In the dry transformer of a 180 kW heater supply, each of three upright primary windings starts on its inside and must be joined from there to a common star bar, carrying 350 A continuously. Measured from the limb's axis and the winding's lower end, the first turn is 22 mm high and offers an inward-facing flat, 40 mm wide, at 99 mm, with an insulating cylinder of 93 mm radius behind it; the star bar is 30 mm wide, its top face lies 135 mm down, and it takes one M10 bolt 185 mm out. Between them stand an earthed steel beam, its top 60 mm down and its outer edge 134 mm out, and a live copper strip that runs outward from 126 mm, 20 to 28 mm down; we need 600 a year.

The lead has to get from inside the winding to a bar outside the beam without touching the beam or the live strip. I bend it from 30 x 5 mm copper bar: 350 A / 150 mm2 = 2.3 A/mm2, and it is as wide as the star bar. At 600 a year a sawn, bent and drilled bar needs no die.

Its upper end lies on the winding's flat over 22 x 30 mm, where it is brazed. At 5 mm thick it leaves 1 mm to the cylinder behind. It then drops below the winding and runs outward with its middle 42 mm down, which leaves 11.5 mm to the copper strip above and 15.5 mm to the beam below. The next leg goes down 15.5 mm outside the beam's edge. The last bend makes a palm that lies on the star bar, with an 11 mm hole for the M10 bolt. All bends have an inside radius of 5 mm, one thickness.

The model, in OpenSCAD:

```openscad
// Primary star lead.

$fn = 96;

SKID_H = 90;
DECK_T = 2;
FLOOR_Z = SKID_H + DECK_T;
TUBE = 40;
BED_Z = FLOOR_Z + TUBE;
FOOT_T = 15;
BEAM_H = 160;
BEAM_Z = BED_Z + FOOT_T;
BLOCK_H = 60;
COIL_Z = BEAM_Z + BEAM_H + BLOCK_H;
PRIMARY_R = [101, 115];
PRIMARY_FLAT = 2;
MAINS_W = 30;
MAINS_T = 5;
PRIMARY_TURN = 22;
// the lead passes under the live copper strip, and turns down outside the beam
MAINS_DROP = 42;
MAINS_KNEE = 152;
FEEDER_POST = 80;
FEEDER_Z = BEAM_Z + FEEDER_POST;
POLE_X = -230;
POLE_PITCH = 45;
POLE_XS = [for (k = [1, 0, -1]) POLE_X + k * POLE_PITCH];
CLEAR_10 = 11;

function unit(v) = v / norm(v);
function left(v) = [-v.y, v.x];

// Points of a right-angled bend at b, on the line k to the left of the middle line
function bend(a, b, c, radius, k) =
    let (
        u = unit(b - a),
        v = unit(c - b),
        r = radius - sign(cross(u, v)) * k,
        centre = b + radius * (v - u),
        steps = ceil($fn / 4)
    )
    [for (i = [0:steps])
        let (angle = 90 * i / steps)
        centre + r * (sin(angle) * u - cos(angle) * v)];

// One edge of the strip, k to the left of the middle line
function strip_edge(path, radius, k) =
    let (n = len(path))
    concat(
        [path[0] + k * left(unit(path[1] - path[0]))],
        [for (i = [1:n - 2])
            each bend(path[i - 1], path[i], path[i + 1], radius, k)],
        [path[n - 1] + k * left(unit(path[n - 1] - path[n - 2]))]
    );

function reversed(list) = [for (i = [len(list) - 1:-1:0]) list[i]];

// Strip bent along the middle line path, with an inside radius of one thickness.
module bent_strip(path, width, t) {
    linear_extrude(width, center = true)
        polygon(concat(
            strip_edge(path, 1.5 * t, t / 2),
            reversed(strip_edge(path, 1.5 * t, -t / 2))
        ));
}

PRIMARY_START_X = PRIMARY_R[0] - PRIMARY_FLAT - MAINS_T / 2;

function primary_lead_path(pole, x) =
    let (palm = FEEDER_Z + 1.5 * MAINS_T - COIL_Z)
    [
        [x, PRIMARY_TURN],
        [x, -MAINS_DROP],
        [MAINS_KNEE, -MAINS_DROP],
        [MAINS_KNEE, palm],
        [MAINS_W / 2 - POLE_XS[pole], palm]
    ];

pole = 0;
x = PRIMARY_START_X;

difference() {
    rotate([90, 0, 0])
        bent_strip(primary_lead_path(pole, x), MAINS_W, MAINS_T);
    translate([-POLE_XS[pole], 0, -COIL_Z])
        cylinder(d = CLEAR_10, h = COIL_Z);
}
```
